Each of these posts holds up a plastic pin on which a silicon wafer rests for a moment in a clean room. The post stands on a 6 mm aluminium deck that has an M4 thread right through it, and its top must be 38.2 mm above the deck, level with the underside of a sheet lid. The pin screws in from above with an M4 stud 10 mm long. The wafer weighs 1.3 N and rests on three pins. Pins are unscrewed now and then for cleaning, and the post must not come loose with them. An instrument has two posts, so 400 are needed a year.

Height and a firm seat matter more than strength, as each post carries under 1 N. Hexagon bar of 303 stainless, 8 mm across flats, gives a spanner hold for tightening the post harder than the pin, and needs no milling. The bar is sawn, turned at both ends and brushed, and needs no plating.

The lower stud is 6.5 long. Next to the shoulder a relief 1.5 wide and 3 in diameter takes the end of the thread, so the post seats squarely on the deck. That leaves 4.5 mm of full thread in the deck, and only the stud's chamfered tip comes out below.

The socket above is threaded 11.5 deep, so the pin's 10 mm stud can't bottom before its shoulder seats. The wall round it is 2 mm at the flats.

The model, in FreeCAD:

```python
"""Pin post."""

import math

import FreeCAD as App
import Part
from FreeCAD import Vector

PITCH = {2: 0.4, 2.5: 0.45, 3: 0.5, 4: 0.7, 5: 0.8, 8: 1}  # M8 is fine
HEIGHT = 138
SHEET = 0.8
WALL_TOP = HEIGHT - SHEET
DECK_MID, DECK_T = 96, 6
DECK_TOP = DECK_MID + DECK_T / 2
POST_HEX = 8
STUD_D, POST_STUD_L, PIN_STUD_L, STUD_RELIEF = 4, 6.5, 10, (3, 1.5)  # the relief's diameter and width
PIN_SOCKET = PIN_STUD_L + 1.5


def bore(d, depth):
    return Part.makeCylinder(d / 2, depth, Vector(0, 0, -depth))


def drilled(d, depth):
    tip = 0.3 * d
    return bore(d, depth).fuse(Part.makeCone(0, d / 2, tip, Vector(0, 0, -depth - tip)))


def tapped(d, depth):
    return bore(d, depth).fuse(drilled(d - PITCH[d], depth + 3 * PITCH[d]))


def turned(*points):
    """A half section (radius, z), to revolve about z."""
    corners = [Vector(r, 0, z) for r, z in points]
    return Part.Face(Part.makePolygon(corners + corners[:1]))


def hexagon(across_flats):
    radius = across_flats / 2 / math.cos(math.radians(30))
    corners = [Vector(radius * math.cos(math.radians(a)), radius * math.sin(math.radians(a)), 0) for a in range(0, 360, 60)]
    return Part.Face(Part.makePolygon(corners + corners[:1]))


def stud(length):
    """Its thread ends in a relief."""
    neck, wide = STUD_RELIEF
    section = turned((0, -length), (neck / 2, -length), (STUD_D / 2, (STUD_D - neck) / 2 - length), (STUD_D / 2, -wide), (neck / 2, -wide), (neck / 2, 0), (0, 0))
    return section.revolve(Vector(0, 0, 0), Vector(0, 0, 1), 360)


tall = WALL_TOP - DECK_TOP
post = hexagon(POST_HEX).extrude(Vector(0, 0, tall))
post = post.fuse(stud(POST_STUD_L))
post = post.cut(tapped(STUD_D, PIN_SOCKET).translated(Vector(0, 0, tall)))

result = post.removeSplitter()
Part.show(result)
```
